A motor's worm drives a lead screw through this wheel, 19 to 1. Take the worm's axis as datum, with x running along the screw toward its thrust bearing.

The steel worm is single-start, right hand, module 1.5, with a 10° lead angle. It is 11 mm across and lies 19.7 mm above the screw. Its thread is thinned to 1.94 mm at the 8.64 mm pitch diameter.

On the screw, a 13.08 mm seat, knurled except for 2 mm at each end, runs from a 14 mm collar at x = −17.3 to a shim at x = 11.1. The housing offers an 18.1 mm saddle from x = −11.3 to −9.3, to steady the screw through your part. Two screw bosses begin at x = 4.4, 10.7 mm off the axis.

Torque is 3 N m either way, speed up to 205 rpm, greased. Quiet running matters in a chair. We make 100,000 a year.

Acetal runs quietly on a steel worm. The blank is moulded; then the bore is reamed and the 19 slanted teeth are hobbed.

At a 14.5 mm pitch radius, 3 N m put 207 N on the teeth. They are 8 mm wide, shifted outward by 0.6 module, and 0.3 mm thicker than standard, which uses the room left by the thin worm thread. I estimate 25 MPa at the root.

The toothed rim sits 0.7 mm forward of the worm's axis, so its rear face clears the screw bosses by about 1 mm.

A hub on each side fills the seat from collar to within 0.1 mm of the shim, so the 13 mm bore grips the whole knurl, about 24 mm. The front hub, 17.8 mm across there, runs in the saddle. Web and hub wall are 2.4 and 2.5 mm thick, to shrink evenly. The rim does not match them: until the teeth are cut it is a solid ring 5.15 mm thick, which freezes last and can hold voids just where the teeth will stand. So the mould must feed the rim directly, through gates on its front face, and the first blanks must be sawn through to look for voids.

CAD program (FreeCAD, mm):

```python
"""Worm wheel, along Z from the middle of its teeth, which lies at x = -0.7 from the worm's axis; +Z points to the thrust bearing.

SEAT_X, BEARING_X, JOURNAL_X, MOTOR_X and WHEEL_X count along the screw from the gearbox's front, with the worm's axis at MOTOR_X.
"""

import FreeCAD as App
import Part
from FreeCAD import Vector
from math import acos, cos, degrees, hypot, pi, radians, sin, tan

FINE_DRAFT = 0.6
SEAT_X = 20
BEARING_X = 49.4
SHIM_T = 1
JOURNAL_X = BEARING_X - SHIM_T
MODULE = 1.5
TEETH = 19
HELIX = 10
PRESSURE = 20
PROFILE_SHIFT = 0.6
WHEEL_PITCH_D = MODULE * TEETH / cos(radians(HELIX))
TOOTH_GAIN = 0.3
WHEEL_D, WHEEL_W, WHEEL_WEB, RIM_D, WHEEL_SHIFT = 33.7, 8, 2.4, 23.4, 0.7  # shifted off the worm's axis to clear two screw bosses
HUB_D, HUB_BORE, HUB_LEAD = 18, 13, 0.4
MOTOR_X = 37.3


def slope(length, angle=FINE_DRAFT):
    """What a face draws in over that length."""
    return length * tan(radians(angle))


def outline(*corners):
    """A polygon in the XZ plane; a third number rounds its corner, but not the first or last."""
    points = [Vector(c[0], 0, c[1]) for c in corners]
    edges, last = [], points[0]
    for i in range(1, len(corners)):
        p = points[i]
        if len(corners[i]) == 3:
            radius = corners[i][2]
            u = (points[i - 1] - p).normalize()
            v = (points[i + 1] - p).normalize()
            half = u.getAngle(v) / 2
            begin, end = p + u * (radius / tan(half)), p + v * (radius / tan(half))
            middle = p + (u + v).normalize() * (radius / sin(half) - radius)
            edges.append(Part.LineSegment(last, begin).toShape())
            edges.append(Part.Arc(begin, middle, end).toShape())
            last = end
        else:
            edges.append(Part.LineSegment(last, p).toShape())
            last = p
    edges.append(Part.LineSegment(last, points[0]).toShape())
    return Part.Face(Part.Wire(edges))


def turned(*corners):
    """A solid of revolution from (radius, place along the axis) corners."""
    return outline(*corners).revolve(Vector(0, 0, 0), Vector(0, 0, 1), 360)


WHEEL_X = MOTOR_X - WHEEL_SHIFT
WHEEL_FRONT, WHEEL_REAR = SEAT_X - WHEEL_X, JOURNAL_X - WHEEL_X - 0.1


def wheel_blank():
    """Without its bore; along Z from the middle of the teeth, the long hub toward -Z."""
    half, tip, web, rim, hub = WHEEL_W / 2, WHEEL_D / 2, WHEEL_WEB / 2, RIM_D / 2, HUB_D / 2
    return turned((0, WHEEL_FRONT), (hub + slope(WHEEL_FRONT), WHEEL_FRONT, 0.5), (hub, -web, 0.8), (rim - 0.1, -web, 0.5), (rim, -half),
                  (tip - slope(WHEEL_W), -half), (tip, half), (rim, half), (rim - 0.1, web, 0.5), (hub, web, 0.8), (hub - slope(WHEEL_REAR), WHEEL_REAR, 0.5), (0, WHEEL_REAR))


def tooth_gap():
    """The outline of an involute gap on +X, in the plane of the wheel."""
    pitch = WHEEL_PITCH_D / 2
    base = pitch / hypot(1, tan(radians(PRESSURE)) / cos(radians(HELIX)))
    involute = lambda r: tan(acos(min(base / r, 1))) - acos(min(base / r, 1))
    root, past = pitch + (PROFILE_SHIFT - 1.25) * MODULE, WHEEL_D / 2 + 0.3
    thicker = (2 * PROFILE_SHIFT * MODULE * tan(radians(PRESSURE)) + TOOTH_GAIN) / cos(radians(HELIX))
    foot = root + MODULE / 4  # where the flank leaves the rounded root
    radii = [foot + (past - foot) * k / 5 for k in range(6)]
    angles = [pi / TEETH / 2 - thicker / WHEEL_PITCH_D + involute(r) - involute(pitch) for r in radii]
    flank = [Vector(r * cos(a), r * sin(a), 0) for r, a in zip(radii, angles)]
    other = [Vector(p.x, -p.y, 0) for p in flank]
    curve, mirrored = Part.BSplineCurve(), Part.BSplineCurve()
    curve.interpolate(flank)
    mirrored.interpolate(other)
    return Part.Wire([
        curve.toShape(),
        Part.LineSegment(flank[-1], other[-1]).toShape(),
        mirrored.toShape(),
        Part.Arc(other[0], Vector(root, 0, 0), flank[0]).toShape(),
    ])


length = WHEEL_W + 1
twist = degrees(length * tan(radians(HELIX)) / (WHEEL_PITCH_D / 2))
start = App.Placement(Vector(0, 0, -length / 2), App.Rotation(Vector(0, 0, 1), -twist / length / 2))  # a gap crosses +X at the front face
spine = Part.Wire([Part.LineSegment(Vector(0, 0, 0), Vector(0, 0, length)).toShape()])
guide = Part.Wire(Part.makeHelix(360 / twist * length, length, 1).Edges)
sweep = Part.BRepOffsetAPI.MakePipeShell(spine)
sweep.setAuxiliarySpine(guide, True, 0)
sweep.add(tooth_gap())
sweep.build()
sweep.makeSolid()
gap = sweep.shape().transformed(start.toMatrix())

# reamed straight, to grip the screw's knurl all along
r = HUB_BORE / 2
bore = turned((0, WHEEL_FRONT), (r + HUB_LEAD, WHEEL_FRONT), (r, WHEEL_FRONT + HUB_LEAD), (r, WHEEL_REAR), (0, WHEEL_REAR))
wheel = wheel_blank().cut(bore)
wheel = wheel.cut([gap.rotated(Vector(0, 0, 0), Vector(0, 0, 1), 360 * k / TEETH) for k in range(TEETH)])

result = wheel
Part.show(result)
```
